Under a rental quadcopter, between its legs, a 4 kg battery and up to 8 kg of payload need a common carrier that loads it with 120 N. It rests on four level brackets with M4 threads at (±140, ±63) mm from its centre and is held by thumb screws; the brackets leave 304 mm between them in x. The battery is up to 160 mm wide in x and 150 mm long, and is tied down by two 20 mm webbing straps that run round it in x. Payloads of many shapes are strapped on too. Hands and straps rub on it every day, in rain and spray mist.

The load is spread over a flat area and held by straps, so a flat plate is enough: 300 x 150 x 2 mm, laser-cut from 7075-T6 and anodised.

As the worst case I put all 120 N on the middle line. At the inner slots, 98 mm of width remain and the bending is 60 × 0.12 = 7.2 N m, which gives 110 MPa against about 500. The sag would be some 8 mm; a real pack spreads its weight and sags it less.

Twelve slots, 3.5 x 26 mm, lie at x = ±20, ±90 and ±97 mm, y = ±42 mm. Those at ±90 leave 176 mm between them for the battery. The others are free for payload straps.

The outline and the slots are chamfered 0.3 mm on both faces, because a laser-cut edge would saw at the webbing and at hands. The four screw holes are 4.5 mm.

The model, in CadQuery:

```python
"""Tray."""

import cadquery as cq

TRAY_T = 2
CLEAR = {2: 2.4, 2.5: 2.9, 3: 3.4, 4: 4.5}
LEG_Y = 63
TRAY_SIZE = (300, 150)
TRAY_SCREW_X = 140
TRAY_BREAK = 0.3  # on the edges that hands and straps meet
SLOT_XS = (20, 90, 97)
SLOT_Y = 42
SLOT_SIZE = (3.5, 26)
GEAR_SIDES = [(1, 1), (1, -1), (-1, 1), (-1, -1)]
STRAP_SLOTS = [(sx * x, sy * SLOT_Y) for x in SLOT_XS for sx, sy in GEAR_SIDES]


tray = (
    cq.Workplane("XY")
    .box(*TRAY_SIZE, TRAY_T, centered=(True, True, False))
    .edges("|Z")
    .fillet(5)
    .faces(">Z")
    .workplane()
    .pushPoints(STRAP_SLOTS)
    .slot2D(SLOT_SIZE[1], SLOT_SIZE[0], 90)
    .cutThruAll()
    .faces("|Z")
    .edges()
    .chamfer(TRAY_BREAK)
    .faces(">Z")
    .workplane()
    .rarray(2 * TRAY_SCREW_X, 2 * LEG_Y, 2, 2)
    .hole(CLEAR[4])
)

result = tray
```
